Two threaded plastic ports in a spraying drone's suction line face each other, and neither may turn: hoses and brackets fix the way they face. Until the brackets are screwed down, the ports can slide apart along their common axis. The part asked for draws them together by hand onto a flat seal, 2 mm thick, which should end up squeezed to 1.6 mm. Both ports are M32 x 1.5 outside, one left-handed and one right-handed, with at least 9 mm of thread from the face. It is wetted by pesticide, opened with gloves on for service, and needed 60,000 times a year.

If neither port may turn, the nut between them must do all the turning. A sleeve with a left-hand thread in one end and a right-hand thread in the other pulls both ports inward, 3 mm for each turn.

At 17 mm long, less the 1.6 mm seal, it covers 7.7 mm of each port. That is about five threads, and it stays within the 9 mm available. The wall outside the thread is 2.7 mm at one end and 2.4 at the other.

Fourteen ribs, 3.6 mm wide at the base, reach a radius of 20.1 mm and give a gloved hand its grip. They stop 1 mm short of one end. Ribs and outside are drafted toward that end, so the mould opens along the axis.

The material is glass-filled polypropylene, for its resistance to pesticide. The bore is moulded undersize and the two threads are chased into it.

CAD program (OpenSCAD, mm):

```openscad
// Port collar. Left-handed in its wide end, at Z = 0, and right-handed in the other, it draws both ports onto their seal without turning either.

$fn = 96;

DRAFT = 1.0;
PORT_D = 32;
COLLAR = 17;

eps = 0.01;

// A boss or pin that is d across at its base and narrows upward by the draft.
module peg(d, h, draft = 0) {
    cylinder(h = h, r1 = d / 2, r2 = d / 2 - h * tan(draft));
}

// An upright block with corners of radius r, which narrows on its way up by the draft.
module oblong(x0, x1, y0, y1, r, h, draft = 0) {
    hull()
        for (x = [x0 + r, x1 - r], y = [y0 + r, y1 - r])
            translate([x, y, 0])
                peg(2 * r, h, draft);
}

difference() {
    union() {
        peg(PORT_D + 5.4, COLLAR, DRAFT);
        for (k = [0:13])
            rotate([0, 0, k * 360 / 14])
                oblong(PORT_D / 2 + 1, PORT_D / 2 + 4.1, -1.8, 1.8, 1, COLLAR - 1, 1.6);
    }
    // The bore is plain: the two opposite-handed threads, 1.5 in pitch, are not modelled.
    translate([0, 0, -eps])
        peg(PORT_D, COLLAR + 2 * eps);
}
```
